Design the cover that clamps a thin ball stop to the end of a gripper jaw. Positions in mm from the middle of the jaw's end, at the height of its ball rows; z is up.
- Ball stop: 0.5 thick, 11 wide, from z −2.1 to +4.8, with an ear on each side at z 0 to stop the balls, 15.1 over both. It is too thin to hold a screw head.
- Screws: two M1.6 × 4, countersunk, heads 2.8 wide and 0.85 high, at ±2.75 across and z +2.3.
- Finger: lies flat on the jaw at z +5.9 and may overhang the end.
- Guide: the jaw and its ends run in a channel 13 wide, whose walls reach up to z +2.4. Each wall has a ball groove, into which the stop's ear reaches.
- A fixed plate stands 1.8 in front of the inner ball stop's seat on the jaw when the jaw is fully closed. Nothing may touch it, screw heads included.
- Coolant mist and chips.
- Needed: six per gripper, 3,000 a year.

The room in front of the jaw decides the thickness. Stop and plate together may take less than 1.8 mm, so the plate is 1.0 mm, which leaves 0.3 mm. It is still thick enough to countersink: the sink is 3.4 mm wide and 0.7 mm deep, and the heads end just below the surface.

The plate is 11 mm wide, like the stop without its ears, which leaves 1.0 mm to each wall of the channel. It reaches up to z +4.8, so an overhanging finger clears it by 1.1 mm. It ends at z −0.2, since the screws clamp only the upper part of the stop. The lower corners are rounded, and the top edge has a shallow hollow.

I use 304 stainless sheet because the plate sits bare in coolant and carries nothing but screw load. It is laser-cut, countersunk and tumbled, with no tool to pay for.

The model, in build123d:

```python
"""End plate, drawn flat: x is across, y is the brief's z, and z = 0 lies on the ball stop, 0.5 in front of the jaw's end."""

from build123d import *

PLATE_W, PLATE_T, PLATE_LOW, PLATE_HIGH, PLATE_FILLET = 11, 1, -0.2, 4.8, 1.5
SCALLOP_R, SCALLOP = 14, 0.4
END_SCREW_Y, END_SCREW_H, END_SINK_D = 2.75, 2.3, 3.4
END_CLEAR = 2


def end_screw_places():
    return [(side * END_SCREW_Y, END_SCREW_H) for side in (1, -1)]


def end_plate_outline():
    with BuildSketch() as outline:
        with Locations((0, (PLATE_LOW + PLATE_HIGH) / 2)):
            Rectangle(PLATE_W, PLATE_HIGH - PLATE_LOW)
        fillet(outline.vertices().group_by(Axis.Y)[0], PLATE_FILLET)
        with Locations((0, PLATE_HIGH - SCALLOP + SCALLOP_R)):
            Circle(SCALLOP_R, mode=Mode.SUBTRACT)
    return outline.sketch


outline = end_plate_outline()
with BuildPart() as plate:
    extrude(outline, PLATE_T)
    with Locations((0, 0, PLATE_T)), Locations(*end_screw_places()):
        CounterSinkHole(END_CLEAR / 2, END_SINK_D / 2, counter_sink_angle=90)

result = plate.part
```
